At the tip of a pipe handler's trough, a chain turns round an idler sprocket, and this stub carries the sprocket. The stub is joined to the outer face of an 8 mm steel web, which is the datum. Behind the web a 70 mm round bar, welded to it in line with the stub, runs across to the web and stub of the other side. The chain's centre line runs 32 mm out, and a cover closes the space at 60 mm. The sprocket has a sealed bearing of 40 mm bore, whose inner ring is 30 mm wide and stands still. The chain wraps half round, so a peak pull of 16 kN in each run loads the stub with 32 kN. The bearing must come off for renewal on site. Two stubs serve each machine, 24 a year, outdoors.

The stub stays on the web for life while the bearing comes off it, so I weld the one and clip the other. S355 welds without special care, and at these stresses nothing stronger is needed.

It is turned from bar. A 60 mm collar, 16.7 mm long, spaces the bearing so that its middle falls on the chain's line. It also spreads the load at the web: 32 kN × 32 mm gives 48 N/mm² there. The bar behind takes this moment, which would be too much for the web alone. At the step down to the 40 mm seat the lever is 15.3 mm, which gives 78 N/mm².

The collar's last 2 mm are turned down to 47 mm, because the inner ring takes a shoulder of about that size. A 60 mm face would reach 6.5 mm too far all round and could rub on the seal, which turns with the sprocket. Where the 47 mm shoulder meets the full collar the lever is 17.3 mm, which gives 54 N/mm².

The seat is 39.96 mm in diameter, an f6 fit. As the inner ring doesn't turn against its load, a sliding fit is enough, and the bearing can be drawn by hand tools. A 37.5 mm circlip groove starts 30.6 mm from the collar and leaves 0.6 mm of end play. The stub ends at 53.7 mm, inside the cover.

The model, in CadQuery:

```python
"""Idler axle."""

import math
import cadquery as cq


def channel(w, h, wall):
    return {"type": "channel", "w": w, "h": h, "wall": wall}


TROUGH_BEAM = channel(380, 70, 8)
PIN_PLAY = 0.2
BIG_PIN = 40
PIN_HEAD = 5
END_PLAY = 0.6
FORK_PLAY = 3
CIRCLIP = {25: (23.9, 1.2, 1.3, 3, 4.2), 40: (37.5, 1.75, 1.85, 4.4, 5.6)}  # DIN 471: groove diameter, thickness, groove width, ring width, gap
TROUGH_HALF = 160
CHAIN_Y = 200
WEB_OUT = TROUGH_HALF + TROUGH_BEAM["wall"]


def lathe(*profile):
    """A solid of (radius, z) corners about z."""
    return cq.Workplane("XZ").polyline(profile).close().revolve(360, (0, 0), (0, 1))


def end_play(grip):
    """The bearing's play along its seat. Only a grip over 50 gets the larger value; this one is 30."""
    return FORK_PLAY if grip > 50 else END_PLAY


def pin_groove(d, grip):
    """The diameter and the flanks of the circlip's groove."""
    return CIRCLIP[d][0], -grip - end_play(grip) - CIRCLIP[d][2], -grip - end_play(grip)


def pin_profile(d, grip, play=PIN_PLAY):
    """Half the section of a headed pin: head on z = 0, shank below. The stub uses only the shank, turned to point up."""
    r, (groove, outer, inner), tip = (d - play) / 2, pin_groove(d, grip), -grip - math.ceil(end_play(grip)) - 6
    return [(0, tip), (r - 1, tip), (r, tip + 1), (r, outer), (groove / 2, outer), (groove / 2, inner), (r, inner), (r, 0), (d / 2 + 4, 0), (d / 2 + 4, PIN_HEAD), (0, PIN_HEAD)]


IDLER_WIDTH = 30
IDLER_PLAY = 0.04
IDLER_SHOULDER = (47, 2)  # diameter and length of the collar's end: it meets the inner ring and clears the seal
IDLER_SEAT = CHAIN_Y - IDLER_WIDTH / 2 - END_PLAY / 2 - WEB_OUT
IDLER_AXLE = [
    *((r, IDLER_SEAT - z) for r, z in pin_profile(BIG_PIN, IDLER_WIDTH, IDLER_PLAY)[:-3]),
    (IDLER_SHOULDER[0] / 2, IDLER_SEAT),
    (IDLER_SHOULDER[0] / 2, IDLER_SEAT - IDLER_SHOULDER[1]),
    (30, IDLER_SEAT - IDLER_SHOULDER[1]),
    (30, 0),
    (0, 0),
]

result = lathe(*IDLER_AXLE)
```
